Please design the upright strut of a spray drone's undercarriage. Its lower end sits on a shoulder 128 mm above the ground, over a round spigot 26.3 across and 24 high. A 4 mm spring pin crosses that spigot sideways, 12 above the shoulder. The upper end meets a flange 28.4 across, 238.7 above the lower shoulder, with a 26.3 spigot reaching 23 down. An M4 bolt crosses that one fore and aft, 15 below the flange. A foam sleeve with a 27.8 bore is pushed over the outside as a carrying grip. In a hard landing the ground pushes up with 213 N and sideways with 107 N. The strut is in plain view, and gets wet with spray. We build 400 machines a year with four struts each.

Sideways landing decides the section: 107 N at 367 mm below the top flange is 39 N·m. Round 6061-T6 tube, 28.6 mm across with a 1.2 mm wall, is a stock size that matches the flange and fills the foam sleeve tightly.

The tube's own bore is slightly small for the spigots, so both ends are bored to 26.4 mm, 26 deep. That gives 0.1 mm of clearance and a depth beyond either spigot. The wall there is 1.09 mm and the section modulus 622 mm³, so the stress is 63 MPa against a yield of 275. The bolt's holes run fore and aft and lie on the neutral axis of this bending.

The strut is sawn, faced to 238.7 mm, bored, and cross-drilled in a jig: 4 mm below for the spring pin, 4.5 mm above for the bolt, at right angles. It is polished and clear-anodised.

The model, in build123d:

```python
"""Leg."""

from build123d import *

TUBE = 28.575
TUBE_WALL = 1.2
M4_CLEAR = 4.5
ARM_Z = 383
ARCH_TOP = 128
LEG_BORE = 26.4
LEG_SEAT = 26
STUD_PIN = 12
SPRING_PIN = 4
PLUG_FLANGE = 2
PLUG_BOLT = 17
LEG_L = ARM_Z - TUBE / 2 - PLUG_FLANGE - ARCH_TOP
UP = (Align.CENTER, Align.CENTER, Align.MIN)

with BuildPart() as leg:
    Cylinder(TUBE / 2, LEG_L, align=UP)
    Hole(TUBE / 2 - TUBE_WALL)
    with Locations((0, 0, 0), (0, 0, LEG_L)):
        Cylinder(LEG_BORE / 2, 2 * LEG_SEAT, mode=Mode.SUBTRACT)
    with Locations(Pos(0, 0, STUD_PIN) * Rot(0, 90, 0)):
        Hole(SPRING_PIN / 2)
    with Locations(Pos(0, 0, LEG_L + PLUG_FLANGE - PLUG_BOLT) * Rot(90, 0, 0)):
        Hole(M4_CLEAR / 2)

result = leg.part
```
